Inside a guide robot's back, one carrier holds the interface computer, two speakers, a fan and a small circuit board, about 0.6 kg together; 150 are needed a year. Seen from behind, from its centre in mm, it fixes to M4 nuts at (±66, ±135) in two upright flanges that cover x = 54 to 80 on each side; the computer takes M3 screws at (±45, -20) and (±45, -120) and has sockets in its underside round (0, -70), the speakers M3 at (±36, -4) and (±36, 60), the fan M4 on a 50 square round (-24, 100) with a 56 bore, and the board M3 on 56 x 50 round (45, 98) with 8 of air beneath. Everything must be replaceable from behind, through an opening 184 wide and 296 high on the same centre.

All the units can face the same way, so a flat plate does the job and needs no bends. I cut it by laser from 2 mm aluminium 5052, 160 x 290 mm: as wide as the flanges' outer edges, and 10 mm past the fixing screws at each end.

Nobody can hold a nut behind it once it is in the frame, so the threads are self-clinching nuts, in 4.2 mm holes for M3 and 5.4 mm for M4. They sit on the plate's front face, which also lies on the flanges, and must miss those. The tightest is the fan's at x = -49: with a body 7.9 mm across it ends at 53, 1 mm short of the flange. The board stands on 10 mm standoffs pressed into 4.2 mm holes; 2 mm of each is in the plate, which leaves the 8 mm of air.

A 64 mm hole lets the computer's leads leave straight out of its underside, and a 56 mm hole matches the fan's bore. The four fixing holes are 4.5 mm.

The model, in build123d:

```python
"""Service tray."""

from build123d import *

CLEAR = {3: 3.4, 4: 4.5, 5: 5.5, 6: 6.6}
CLINCH = {3: 4.2, 4: 5.4}
SHEET = 2
FRAME_X = 80
FLANGE_X = 66
TRAYS = {"power": (610, 170), "computer": (748, 84), "service": (965, 290)}  # middle and height
TRAY_MARGIN = 10
STANDOFF_D = 4.2
COMB_AT = (0, 6 - TRAYS["power"][1] / 2)
COMB_SCREWS = 56
CONVERTER_SCREWS = [(0, -43), (0, 43)]
INTERFACE_AT = (0, -70)
INTERFACE_SCREWS = (90, 100)
SPEAKERS, SPEAKER_SCREWS, FAN_AT, FAN_SCREWS = [(-36, 28), (36, 28)], 64, (-24, 100), 50
POWER_HOLES = (126, 118)
HEAD_HOLES = (56, 50)
HEAD_BOARD_AT = (45, 98)
VESA = 75


def grid(wide, high, at=(0, 0)):
    return [(at[0] + i * wide / 2, at[1] + j * high / 2) for i in (-1, 1) for j in (-1, 1)]


def tray_screws(tray):
    return grid(2 * FLANGE_X, TRAYS[tray][1] - 2 * TRAY_MARGIN)


def speaker_screws():
    return [(x, v + way * SPEAKER_SCREWS / 2) for x, v in SPEAKERS for way in (1, -1)]


def comb_screws():
    return [(COMB_AT[0] + side * COMB_SCREWS / 2, COMB_AT[1]) for side in (1, -1)]


def tray_holes(tray):
    """The clinch nuts by size, then the plain holes."""
    return {"computer": ({}, {CLEAR[4]: grid(VESA, VESA), 50: [(0, 0)]}),
            "power": ({4: CONVERTER_SCREWS, 3: comb_screws()}, {STANDOFF_D: grid(*POWER_HOLES)}),
            "service": ({3: [*grid(*INTERFACE_SCREWS, INTERFACE_AT), *speaker_screws()], 4: grid(FAN_SCREWS, FAN_SCREWS, FAN_AT)},
                        {STANDOFF_D: grid(*HEAD_HOLES, HEAD_BOARD_AT), 56: [FAN_AT], 64: [INTERFACE_AT]})}[tray]


tray = "service"

nuts, plain = tray_holes(tray)
with BuildPart() as p:
    with BuildSketch():
        RectangleRounded(2 * FRAME_X, TRAYS[tray][1], 6)
    extrude(amount=-SHEET)
    for holes in ({CLINCH[d]: spots for d, spots in nuts.items()}, plain, {CLEAR[4]: tray_screws(tray)}):
        for d, spots in holes.items():
            with Locations(*spots):
                Hole(d / 2)

result = p.part
```
